- Two long thin tubes spin one inside the other in a robot's forearm, at up to 4,800 rpm. A small ball bearing near mid-span ties them together so they don't whirl. This part holds the bearing in the outer tube.
- Bearing: 37 mm outside, 4 wide. The part is glued to it.
- Outer tube: 42 mm bore.
- The bearing, with the part on it, is pushed about 500 mm into place by hand, on the inner tube.
- The tubes are never quite in line; the bearing must not be forced.
- Some oil and grease about.
- 300 a year.

A metal ring would force the bearing whenever the tubes lie out of line, and would rattle if it had play. Rubber gives, and still brings the tubes back to the middle. NBR stands oil and grease.

The gap between bearing and tube is (42 − 37) / 2 = 2.5 mm. The ring is 42.5 outside and 36.5 inside, so its wall is 3 thick and is squeezed by a sixth. That holds it in the tube without glue there. In soft NBR of 50 Shore A, about 4.7 MPa when held between two faces, it presses on the bore with 4.7 × 1/6 × 500 mm² ≈ 390 N. Dry, at a friction of 0.8, that takes some 310 N to push, too much by hand over 500 mm. So the sheet must be 50 Shore A, and ring and bore are greased first: at 0.2 it takes about 80 N.

It is as wide as the bearing, 4 mm, so it can be stamped out of 4 mm sheet with a steel-rule die. A moulded ring would need a tool that 300 a year does not repay.

The part in build123d (millimetres):

```python
"""Middle steady ring."""

from build123d import *

PITCH = {3: 0.5, 4: 0.7, 5: 0.8, 6: 1, 8: 1.25, 10: 1.5, 12: 1.75, 14: 1.5, 16: 2, 25: 1.5, 32: 1.5}
BEARINGS = {"32008": (40, 68, 19), "2205": (25, 52, 23), "16010": (50, 80, 10), "6909": (45, 68, 12), "6807": (35, 47, 7), "6805": (25, 37, 7),
            "6804": (20, 32, 7), "6706": (30, 37, 4), "6702": (15, 21, 4), "6001": (12, 28, 8), "63001": (12, 28, 12)}
SHAFT_WALL = 1.5
SHAFTS = {"outer": (45, 354, 1228), "middle": (30, 275, 1218), "inner": (15, 226, 1190)}  # diameter, from, to
STEADY_SQUEEZE = 0.5
STEADIES = {"inner": ("6702", "middle"), "middle": ("6706", "outer")}  # bearing, and the tube round it
CUT = Mode.SUBTRACT
AXES = {"x": Vector(1, 0, 0), "y": Vector(0, 1, 0), "z": Vector(0, 0, 1)}


def way(side):
    return AXES[side[1]] * (1 if side[0] == "+" else -1)


def point(axis, level, u, v):
    return Vector({"x": (level, u, v), "y": (u, level, v), "z": (u, v, level)}[axis])


def plane(axis, level):
    return {"x": Plane.YZ.offset(level), "y": Plane.XZ.offset(-level), "z": Plane.XY.offset(level)}[axis]


def facing(side, level, at=(0, 0)):
    """The place on a face, with z out of it."""
    return Plane(point(side[1], level, *at), x_dir=AXES["y" if side[1] == "x" else "x"], z_dir=way(side)).location


def mouths(holes, rise=0):
    return [facing(holes.side, holes.level, at) * Pos(0, 0, rise) for at in holes.spots]


def disc(d, *spots):
    with BuildSketch() as sketch:
        with Locations(*(spots or [(0, 0)])):
            Circle(d / 2)
    return sketch.sketch


def prism(sketch, axis, a, b, mode=Mode.ADD, at=Location()):
    extrude(at * (plane(axis, min(a, b)) * sketch), abs(b - a), dir=(at * Pos(AXES[axis])).position - at.position, mode=mode)


def tap_drill(d):
    return round(d - PITCH[d] + 0.01, 1)


def drill(*patterns, at=Location()):
    for h in patterns:
        with Locations(*[at * mouth for mouth in mouths(h)]):
            Cylinder(h.d / 2, h.depth, align=(Align.CENTER, Align.CENTER, Align.MAX), mode=CUT)
            if h.kind == "blind":
                Cylinder(tap_drill(h.d) / 2, h.depth + 2 * PITCH[h.d], align=(Align.CENTER, Align.CENTER, Align.MAX), mode=CUT)


def flat(shape, thickness, *cutouts, holes=()):
    with BuildPart() as part:
        prism(shape, "z", 0, thickness)
        for cutout in cutouts:
            prism(cutout, "z", 0, thickness, CUT)
        drill(*holes)
    return part.part


which = "middle"

name, around = STEADIES[which]
_, d, width = BEARINGS[name]

result = flat(disc(SHAFTS[around][0] - 2 * SHAFT_WALL + STEADY_SQUEEZE), width, disc(d - STEADY_SQUEEZE))
```
